Design the tube of a crusher cylinder: 210 mm bore, up to 38 MPa.

Datum: the tube's open end, depths from there.
- A gland screws in with an M220 × 3 thread that ends at 40 mm. Below it a 209.9 mm spigot reaches to 75 mm, with an O-ring from 61 to 70 mm.
- The piston works between 75 and 368 mm.
- A welded base closes the other end. Its 25 mm spigot begins at 368 mm.
- Oil reaches both sides of the piston through the rod, so the tube needs no ports.
- Outside, a fixed sleeve of 264 mm inner diameter slides over the tube and must not rub.

At full stroke the piston can push on the gland with 1,316 kN, and tube and base seam carry that. The gland must be locked against turning. 120 are needed a year.

I start from S355 tube, since the base is welded on, and bore, thread and hone it. With 254 mm outside the wall is 22 mm. At 38 MPa the hoop stress inside is 38 × (127² + 105²) ÷ (127² - 105²) = 202 MPa, and the sleeve keeps 5 mm of clearance all round.

The tube is 393 mm long. The mouth is threaded for 42 mm, then relieved to 221 mm. There the end-of-stroke push gives 1,316 kN ÷ 12,300 mm² = 107 MPa. A cone from 214 to 210 mm ends at 58 mm and squeezes the gland's O-ring in before it reaches its place, clear of the thread's edges. A radial M10 hole at 24 mm takes a set screw that locks the gland.

The foot has a J groove 20 mm deep. The 2 mm lip that remains melts into the base's spigot, so the weld goes right through the wall.

CAD program (build123d, mm):

```python
"""Barrel, with z = 0 at its open end and its foot at -z.

GLAND_AT, PISTON_AT and BASE_AT are depths under the rod's pin, which lies 171 mm above the open end when the rod is fully in.
"""

from itertools import groupby
from math import radians, tan
from typing import NamedTuple
from build123d import *

STROKE = 218
LEAD_IN = 1
BORE = 210
BARREL_D = 254
GLAND_AT, GLAND_L, GLAND_FLANGE, GLAND_THREAD, GLAND_THREAD_L = 156, 90, 15, 220, 40
PISTON_AT = GLAND_AT + GLAND_L + STROKE
PISTON_L = 75
WELD_GROOVE = (20, 6, 25)  # depth, root width and angle of the base's J groove; the weld melts through its lip into the spigot
BASE_AT = PISTON_AT + PISTON_L
BASE_SPIGOT = 25
TUBE_L = BASE_AT + BASE_SPIGOT - GLAND_AT - GLAND_FLANGE
GLAND_LOCK = 24
FOOT = (Align.CENTER, Align.CENTER, Align.MIN)
COARSE = {8: 1.25, 10: 1.5, 12: 1.75, 16: 2}


def half_section(*steps):
    """The section of a turned piece about z, through points (diameter, z)."""
    with BuildSketch(Plane.XZ) as sketch:
        with BuildLine():
            Polyline(*[(d / 2, z) for d, z in steps], close=True)
        make_face()
    return sketch.sketch


def rims(piece, diameter, *heights):
    """The round edges of that diameter at those heights."""
    rounds = piece.edges().filter_by(GeomType.CIRCLE)
    return [e for e in rounds if abs(2 * e.radius - diameter) < 0.01 and any(abs(e.arc_center.Z - z) < 0.01 for z in heights)]


class Drilling(NamedTuple):
    at: tuple
    along: tuple
    d: float  # of a tapped hole, the thread's major diameter
    depth: float
    thread: float = 0  # depth of the thread
    pitch: float = 0
    reamed: bool = False
    flat: bool = False  # its floor is a seat
    sink: float = 0  # diameter of the countersink
    pointed: bool = False  # the drill's point breaks into another passage

    @property
    def core(self):
        """The drill's diameter, in steps of 0.05."""
        return round((self.d - self.pitch) * 20) / 20


def tapped(at, along, d, thread, depth=None, pitch=None):
    pitch = pitch or COARSE[d]
    return Drilling(at, along, d, depth or thread + 3 * pitch, thread, pitch)


def drill(holes):
    """Cuts the holes in the piece that is being built."""
    for _, alike in groupby(holes, lambda hole: hole[2:]):
        hole, *others = alike
        with Locations(*[Plane(h.at, z_dir=h.along) for h in (hole, *others)]):
            Cylinder(hole.core / 2, hole.depth, align=FOOT, mode=Mode.SUBTRACT)
            if hole.thread:
                Cylinder(hole.d / 2, hole.thread, align=FOOT, mode=Mode.SUBTRACT)
            if hole.sink:
                Cone(hole.sink / 2, 0, hole.sink / 2, align=FOOT, mode=Mode.SUBTRACT)
            if hole.pointed:
                with Locations((0, 0, hole.depth)):
                    Cone(hole.core / 2, 0, 0.3 * hole.core, align=FOOT, mode=Mode.SUBTRACT)


MOUTH_L, MOUTH_WALL = GLAND_THREAD_L + 2, (BARREL_D - GLAND_THREAD) / 2
GLAND_LOCK_HOLE = tapped((BARREL_D / 2, 0, -GLAND_LOCK), (-1, 0, 0), 10, MOUTH_WALL + 3, MOUTH_WALL + 8)

depth, root, angle = WELD_GROOVE
lip = BARREL_D - 2 * depth
with BuildPart() as barrel:
    revolve(half_section((BORE, -TUBE_L), (lip, -TUBE_L), (lip, root - TUBE_L), (BARREL_D, root + depth * tan(radians(angle)) - TUBE_L), (BARREL_D, 0),
                         (GLAND_THREAD, 0), (GLAND_THREAD, -MOUTH_L), (GLAND_THREAD + 1, -MOUTH_L),
                         (GLAND_THREAD + 1, -MOUTH_L - 6), (BORE + 4, -MOUTH_L - 6), (BORE, -MOUTH_L - 16)), Axis.Z)  # threaded mouth
    chamfer(rims(barrel, BARREL_D, 0), LEAD_IN)
    drill([GLAND_LOCK_HOLE])

result = barrel.part
```
